- Backbone of a left elbow lock: joins the upper-arm cuff to the hinge.
- Datum: elbow axis on the cuff's face; X back, Y to the shoulder, Z outward.
- Pressed in from outside: pivot, 12 mm, at (0, 0), its flange 14 × 1 mm flush under a washer at Z 3; pawl pin, 5 mm, at (13, 27); cuff nuts, 8 mm with 10 × 1 mm heads, at X 0, Y 62, 102, 142.
- Posts with 5 × 0.9 mm spigots at (12.5, -17.5), (-17.1, 24.3), (-9, 41), (12.2, 42.5); M3 countersunk screws, flush underneath. The last three carry a bridge at Z 14.2, which holds the outer ends of pivot and pawl pin.
- Plastic carrier: M2.5 screws at (-6.5, 52), (-0.5, 153.5); a 25.6 mm square spigot at (-4.5, 82).
- Cover: 28.8 mm inside radius at the hub, 39.6 mm wide inside at Y 130, ending at Y 160.7. Fingertip room: 8 mm radius at (33.8, 5).
- Load: 35 N m in its plane; about 0.4 kN at the pawl pin. The arm, inward of the hinge, also tilts the pivot with about 14 N m.
- Sweat; every gram counts.

With the washer at Z 3, the plate is 3 mm thick. That leaves 2 mm of press seat under each 1 mm flange. It is milled from 7075-T6, because the bores must be true to each other and steel would weigh 2.8 times as much. Anodising guards it against sweat.

- The outline is a 27.3 mm radius round the pivot, running into a waisted tongue that ends at Y 159, inside the cover. A bite of 8.3 mm radius leaves room for the fingertip.
- Pivot and nuts drop into counterbores from outside, so the parts above them shut them in.
- Post spigots sit in 1 mm seats, which take the side load off the screws.
- Two 26 mm square windows between the cuff nuts save about 11 g. The lower one also locates the carrier's spigot.
- Seven round pockets, with 1 mm floors, take out more metal between the holes. The one at (11, 150) is 11 mm across, which leaves a wall of 1 mm at the tongue's rounded corner. At 12 mm the wall would be only 0.5 mm, which may tear in milling.

CAD program (CadQuery, mm):

```python
"""Base plate left."""

import math
import cadquery as cq

MOST_FLEXION = 120  # degrees; the elbow stops here, against the second post
BASE_T = 3
LINK_W = 17
PIVOT_D = 12
PIVOT_FLANGE_D = 14
HEAD_T = 1
LEAD_IN = 0.3
HEAD_PLAY = 0.4
POST_D = 8
SPIGOT_D = 5
FOOT_SEAT = 1
STOP_REACHES, UPPER_POSTS = (17.5, 27), ((9, 41), (-12.2, 42.5))
BASE_R, BASE_END_R, BASE_WAIST_R = 27.3, 12, 60
BASE_EDGE = ((BASE_R, 0), (BASE_R, 18), (24.5, 72), (17, 159), (-19, 159), (-14, 64), (-26.5, 6.5))
BASE_WINDOWS, WINDOW_R = (((4.5, 82), 26, 26), ((2, 122), 26, 26)), 5
BASE_POCKETS, POCKET_FLOOR = (((15, -10), 15), ((0, -19), 12), ((-17, -2), 12), ((18, 8), 15), ((16, 56), 12), ((-11, 150), 11), ((10, 150), 10)), 1
UPPER_SCREWS = (62, 102, 142)
CUFF_PILOT_D = 8
CUFF_HEAD_D = 10
PAWL_AT = (-13, 27)
PAWL_PIN_D = 5
DISH_AT = (-33.8, 5)
DISH_R = 8
PRINT_PLAY = 0.3
CARRIER_SCREWS = ((6.5, 52), (0.5, 153.5))
M25 = 2.5
M3 = 3
M4 = 4
M3_CLEAR = 3.4
SUNK_HEAD = {M3: 6.72, M4: 8}  # ISO 10642 and JIS B 1111


def sin(a):
    return math.sin(math.radians(a))


def cos(a):
    return math.cos(math.radians(a))


def polar(r, a):
    return cq.Vector(r * cos(a), r * sin(a))


STOP_SIDE = (LINK_W + POST_D) / 2
POSTS = [(-STOP_SIDE, -STOP_REACHES[0]), (polar(STOP_REACHES[1], MOST_FLEXION - 90) + polar(STOP_SIDE, MOST_FLEXION)).toTuple()[:2], *UPPER_POSTS]


def base_blank():
    return (
        cq.Workplane("XY")
        .polyline(BASE_EDGE)
        .close()
        .extrude(BASE_T)
        .edges("|Z and >Y")
        .fillet(BASE_END_R)
        .edges("|Z")
        .filter(lambda e: 10 < e.Center().y < 100)
        .fillet(BASE_WAIST_R)
        .union(cq.Workplane("XY").circle(BASE_R).extrude(BASE_T))
        .cut(cq.Workplane("XY").moveTo(*DISH_AT).circle(DISH_R + PRINT_PLAY).extrude(BASE_T))
    )


def make_base_plate_right():
    plate = base_blank()
    for at, width, length in BASE_WINDOWS:
        window = cq.Workplane("XY").moveTo(*at).rect(width, length).extrude(BASE_T).edges("|Z").fillet(WINDOW_R)
        plate = plate.cut(window)
    for at, across in BASE_POCKETS:
        pocket = cq.Workplane("XY", origin=(0, 0, POCKET_FLOOR)).moveTo(*at).circle(across / 2).extrude(BASE_T)
        plate = plate.cut(pocket)
    plate = (
        plate.copyWorkplane(cq.Workplane("XY", origin=(0, 0, BASE_T)))
        .pushPoints([(0, 0)])
        .cboreHole(PIVOT_D, PIVOT_FLANGE_D + HEAD_PLAY, HEAD_T)
        .pushPoints([PAWL_AT])
        .cskHole(PAWL_PIN_D, PAWL_PIN_D + 2 * LEAD_IN, 90)
        .pushPoints([(0, y) for y in UPPER_SCREWS])
        .cboreHole(CUFF_PILOT_D, CUFF_HEAD_D + HEAD_PLAY, HEAD_T)
        .pushPoints(POSTS)
        .hole(SPIGOT_D, FOOT_SEAT)
        .pushPoints(CARRIER_SCREWS)
        .hole(M25)
    )
    # seen from below, y runs the other way
    underside = cq.Plane(origin=(0, 0, 0), xDir=(1, 0, 0), normal=(0, 0, -1))
    return (
        plate.copyWorkplane(cq.Workplane(underside))
        .pushPoints([(x, -y) for x, y in POSTS])
        .cskHole(M3_CLEAR, SUNK_HEAD[M3], 90)
    )


result = make_base_plate_right().mirror("YZ")
```
